Design the ring that ends the upstroke of a hand-operated bottle-top dispenser and guides its sliding housing; 8,000 are needed a year, and they are autoclaved at 121 °C. It sits on the upper end of a PP guard tube, 40 mm outside and 37.7 mm inside; measured from that end, a stop segment 12 mm wide, between 20.4 and 23.9 mm from the axis, must be halted 14.2 mm down with up to 50 N, and a glass cylinder with a mouth 33.7 mm inside and 37.3 mm outside ends 1.2 mm down, a gap that closes by 0.8 mm at −20 °C. Four housing ribs on a 47.6 mm circle run on the ring, the lower edge of the housing's other guide comes within 35.2 mm below the tube's end, and 45 mm is wanted between that edge and the ring's top, under a roof 11.7 mm above the tube's end; a 32 mm piston seal passes through at assembly.

Seat, stop and guide are one PP moulding, so that it can be welded to the PP tube. A ledge 2.3 mm thick rests on the tube's end, and a skirt hangs outside the tube to bring the stop face 14.2 mm down.

That face runs from 40.3 to 46.8 mm across, so the segment bears on a strip about 3 mm wide: 50 / (12 × 3) = 1.4 MPa. The skirt's bore narrows from 40.3 to 40.0 mm, which leads the ring on and centres it over the last 3 mm.

The ledge's underside is level with the tube's end, so 0.4 mm still separates it from the glass at −20 °C. Its 34.4 mm bore lets the 32 mm seal through.

The rim is drafted from 46.8 mm at the bottom to 47.3 mm at the top. Its widest part, with 0.15 mm of play a side, is therefore the highest. It stands 9.8 mm above the tube's end, which gives the 45 mm of guided length.

The model, in build123d:

```python
"""Stop ring. Welded down on the guard's end. Its underside ends the stroke, and its rim guides the housing.

z is measured upward from the stop face, so the guard's end is at z = 14.2; GUARD_TOP and RING_Z are heights above the bottle's rim.
"""

from build123d import *

FLOOR = 36
STROKE = 125
GLASS_LENGTH = 178
GUARD_D = 40
GUARD_TOP = FLOOR + GLASS_LENGTH + 1.2  # the stop ring stays off the glass at -20 C, where the guard is 0.8 shorter
RING_D = 47.3
RING_H = 24
HOUSING_Z = 55
SLIDER_Z = 13
SEGMENT_H = 16
RING_Z = HOUSING_Z + SLIDER_Z + SEGMENT_H / 2 + STROKE


def outline(plane, *points):
    """A closed outline on a plane; a third number rounds that corner."""
    with BuildSketch(plane) as sketch:
        Polygon(*[p[:2] for p in points], align=None)
        for p in points:
            if len(p) == 3:
                fillet(sketch.vertices().sort_by_distance((*p[:2], 0))[0], p[2])
    return sketch.sketch


def turned(*points, mode=Mode.ADD):
    return revolve(outline(Plane.XZ, *points), Axis.Z, mode=mode)


seat = GUARD_TOP - RING_Z
with BuildPart() as ring:
    turned((GUARD_D / 2 + 0.15, 0), (RING_D / 2 - 0.25, 0), (RING_D / 2, RING_H, 0.5), (RING_D / 2 - 2.2, RING_H),
           (RING_D / 2 - 2.5, seat + 2.3, 1), (17.2, seat + 2.3), (17.2, seat), (GUARD_D / 2, seat), (GUARD_D / 2, seat - 3))

result = ring.part
```
